This body surrounds a servo motor's stator, carries its heat away and joins the two end pieces. Sizes are in mm from the axis and the front end; y is up.
- Stator: steel, 122.15 across, from 14 to 89, with two notches 1.6 deep along its outside, at 75° and 105°, for the tips of its set screw and of the box's M3 screws. It must stay tight at 90 °C against 21.6 N m.
- End pieces: 109 apart, with O-ringed spigots 4.5 long, 119.97 across in front and 121.97 behind.
- Four M5 tie bolts pass on a 134 circle at 30°, 120°, 210° and 300°.
- M8 screw heads, 13 across, sit in front at 45° on a 145 circle and need access.
- On top, centred at 85.5: a gasketed box 41.6 wide, four M3 screws at ±15.9 both ways, four bare earthing contacts at x ±16.2, ±8.8 along.
- Also on top: an M4 stator set screw (x -16.3, at 85), an M4 earth screw (x 11.5, at 87.5), three leads at 100.
- Room: 135 square.
- Splashed with coolant. 20,000 a year.

The section hardly changes along its length, so I extrude it in 6063-T6, saw it to 109 mm and bore it. The bore is 122 mm, which leaves 0.15 mm of shrink on the stator. At 90 °C about 0.05 mm of that remains. A shoulder at 14 mm stops the stack, with a relief groove beside it so that the stack seats square.

The wall is 4 mm at the middle of the top. Four corner hollows give the M8 heads their way in, and 6 mm channels take the tie bolts. Twenty grooves, 3 mm wide and 2 mm deep, add cooling surface. The nearest top groove starts 22.9 mm from the middle, so the box's gasket lies on flat metal.

The top is drilled and tapped for the screws and has a 17 x 6 mm window for the leads. The box's M3 holes run through into the bore, so their screws need thread sealant to keep the coolant out. Four shallow spots are masked from the paint, since the earthing contacts need bare metal. So is a round seat, 10 mm across, at the earth screw, whose terminal is 8 mm across.

The model, in CadQuery:

```python
"""Housing: its front end at z = 0, the rear toward +z, y up.

Sizes that end in _AT count from the motor's mounting face, 16 mm ahead of the front end.
EARTH_X has the opposite sign to x here.
"""

import cadquery as cq
from math import cos, hypot, radians, sin, sqrt

LEAD = 0.5
SIZE = 130
TIE_PCD = 134
TIE_ANGLE = 30
FRONT_SPIGOT_D = 120
HOUSING_AT, HOUSING_L = 16, 109
HOLLOW, HOLLOW_R, EAR_R, CROWN = 42.5, 12, 2.5, 1.5
GROOVE_W, GROOVE_DEPTH, GROOVE_R = 3, 2, 0.4
TOP_GROOVES, SIDE_GROOVES = (24.8, 30.8, 36.8), (20.5, 26.5)
CHANNEL_D = 6
BORE_RELIEF_D, BORE_RELIEF_W = 123, 1  # at the stator's shoulder
WINDOW_AT, WINDOW_L, WINDOW_W = 116, 17, 6  # for the phase leads
LOCK_AT = 101
LOCK_M = 4
EARTH_X = -11.5
EARTH_AT = 103.5
EARTH_M = 4
SPOT_D, SPOT_DEPTH = 4, 0.2  # bare seats for the box's earthing contacts, masked from the paint
STATOR_D = 122
STACK_AT = 30
TEETH = 12
NOTCH_D = 7
NOTCH_DEPTH = 1.6
POWER_AT = 101.5
POWER = dict(thread=34.9, mouth=30.6, flange=41, holes=31.8, rear=30, pin=2.4, sunk=2.8, key=0)  # the connector on the box; only the pitch of its holes is used here
SHELL_M = 3
STOP_X = 16.2
STOP_Y = 8.8
HALF = SIZE / 2
SLOT_ANGLE = 180 / TEETH


def polar(radius, angle):
    return radius * cos(radians(angle)), radius * sin(radians(angle))


def bolt_circle(pcd, count, start):
    return [polar(pcd / 2, start + 360 / count * k) for k in range(count)]


def square(pitch):
    return [(x * pitch / 2, y * pitch / 2) for x, y in ((-1, -1), (1, -1), (1, 1), (-1, 1))]


def body_outline():
    """The housing's outline without its grooves: flat top and bottom, crowned sides, four corner hollows."""
    side = HALF - CROWN
    return (
        cq.Workplane("XY")
        .moveTo(side, -HOLLOW)
        .threePointArc((HALF, 0), (side, HOLLOW))
        .lineTo(HOLLOW, HOLLOW)
        .lineTo(HOLLOW, HALF)
        .lineTo(-HOLLOW, HALF)
        .lineTo(-HOLLOW, HOLLOW)
        .lineTo(-side, HOLLOW)
        .threePointArc((-HALF, 0), (-side, -HOLLOW))
        .lineTo(-HOLLOW, -HOLLOW)
        .lineTo(-HOLLOW, -HALF)
        .lineTo(HOLLOW, -HALF)
        .lineTo(HOLLOW, -HOLLOW)
        .close()
    )


TIE_PLACES = bolt_circle(TIE_PCD, 4, TIE_ANGLE)
FREE_PLACES = bolt_circle(TIE_PCD, 4, 90 - TIE_ANGLE)
POWER_PLACES = square(POWER["holes"])
STOP_PLACES = [(x * STOP_X, y * STOP_Y) for x, y in square(2)]
NOTCH_PLACES = [polar(STATOR_D / 2 - NOTCH_DEPTH + NOTCH_D / 2, 90 + way * SLOT_ANGLE) for way in (1, -1)]  # the stator's notches, for its set screw and the box's screws
SHOULDER_Z = STACK_AT - HOUSING_AT
# (diameter, z), from the mouth to the rear
HOUSING_BORE = [
    (0, 0),
    (FRONT_SPIGOT_D + 2 * LEAD, 0),
    (FRONT_SPIGOT_D, 2 * LEAD),
    (FRONT_SPIGOT_D, SHOULDER_Z),
    (BORE_RELIEF_D, SHOULDER_Z),
    (BORE_RELIEF_D, SHOULDER_Z + BORE_RELIEF_W),
    (STATOR_D, SHOULDER_Z + BORE_RELIEF_W),
    (STATOR_D, HOUSING_L - 3 * LEAD),
    (STATOR_D + 2 * LEAD, HOUSING_L),
    (0, HOUSING_L),
]
PEDESTAL_THREADS = [(x, POWER_AT - HOUSING_AT + z) for x, z in POWER_PLACES]
PEDESTAL_SEATS = [(x, POWER_AT - HOUSING_AT + z) for x, z in STOP_PLACES]
LOCK_THREAD, EARTH_THREAD = (NOTCH_PLACES[0][0], LOCK_AT - HOUSING_AT), (-EARTH_X, EARTH_AT - HOUSING_AT)


def side_at(height):
    """How far the crowned side stands from the middle at that height."""
    radius = (HOLLOW**2 + CROWN**2) / (2 * CROWN)
    return HALF - radius + sqrt(radius**2 - height**2)


def is_hollow(edge):
    c = edge.Center()
    return abs(abs(c.x) - abs(c.y)) < 1


def is_ear(edge):
    c = edge.Center()
    return hypot(c.x, c.y) > hypot(HALF - CROWN, HOLLOW) - 1


def is_lip(edge):
    x, y = abs(edge.Center().x), abs(edge.Center().y)
    reach = HOLLOW - EAR_R - 1
    return (y > HALF - 0.01 and x < reach) or (y < reach and x > side_at(y) - 0.01)


def grooves(places, width, height):
    return cq.Workplane("XY").pushPoints(places).rect(width, height).extrude(HOUSING_L).edges("|Z").fillet(GROOVE_R)


def housing_profile():
    top = [(a * x, b * HALF) for x in TOP_GROOVES for a in (1, -1) for b in (1, -1)]
    sides = [(a * side_at(y), b * y) for y in SIDE_GROOVES for a in (1, -1) for b in (1, -1)]
    return (
        body_outline()
        .extrude(HOUSING_L)
        .edges("|Z").filter(is_hollow).fillet(HOLLOW_R)
        .edges("|Z").filter(is_ear).fillet(EAR_R)
        .cut(grooves(top, GROOVE_W, 2 * GROOVE_DEPTH))
        .cut(grooves(sides, 2 * GROOVE_DEPTH, GROOVE_W))
        .edges("|Z").filter(is_lip).fillet(GROOVE_R)
        .cut(cq.Workplane("XY").pushPoints(TIE_PLACES + FREE_PLACES).circle(CHANNEL_D / 2).extrude(HOUSING_L))
    )


def top_holes(diameter, places, depth):
    """Round holes down from the flat top, at places (x, z)."""
    return cq.Workplane("XZ", origin=(0, HALF, 0)).pushPoints(places).circle(diameter / 2).extrude(depth)


def make_housing():
    wall = 2 * (HALF - STATOR_D / 2) + 2  # deeper than the top wall is thick
    bore = cq.Workplane("XZ").polyline([(d / 2, z) for d, z in HOUSING_BORE]).close().revolve(360, (0, 0, 0), (0, 1, 0))
    window = (
        cq.Workplane("XZ", origin=(0, HALF, 0))
        .center(0, WINDOW_AT - HOUSING_AT)
        .slot2D(WINDOW_L, WINDOW_W)
        .extrude(wall)
    )
    return (
        housing_profile()
        .cut(bore)
        .cut(window)
        .cut(top_holes(SHELL_M, PEDESTAL_THREADS, wall))
        .cut(top_holes(LOCK_M, [LOCK_THREAD], wall))
        .cut(top_holes(EARTH_M, [EARTH_THREAD], wall))
        .cut(top_holes(SPOT_D, PEDESTAL_SEATS, SPOT_DEPTH))
    )


result = make_housing()
```
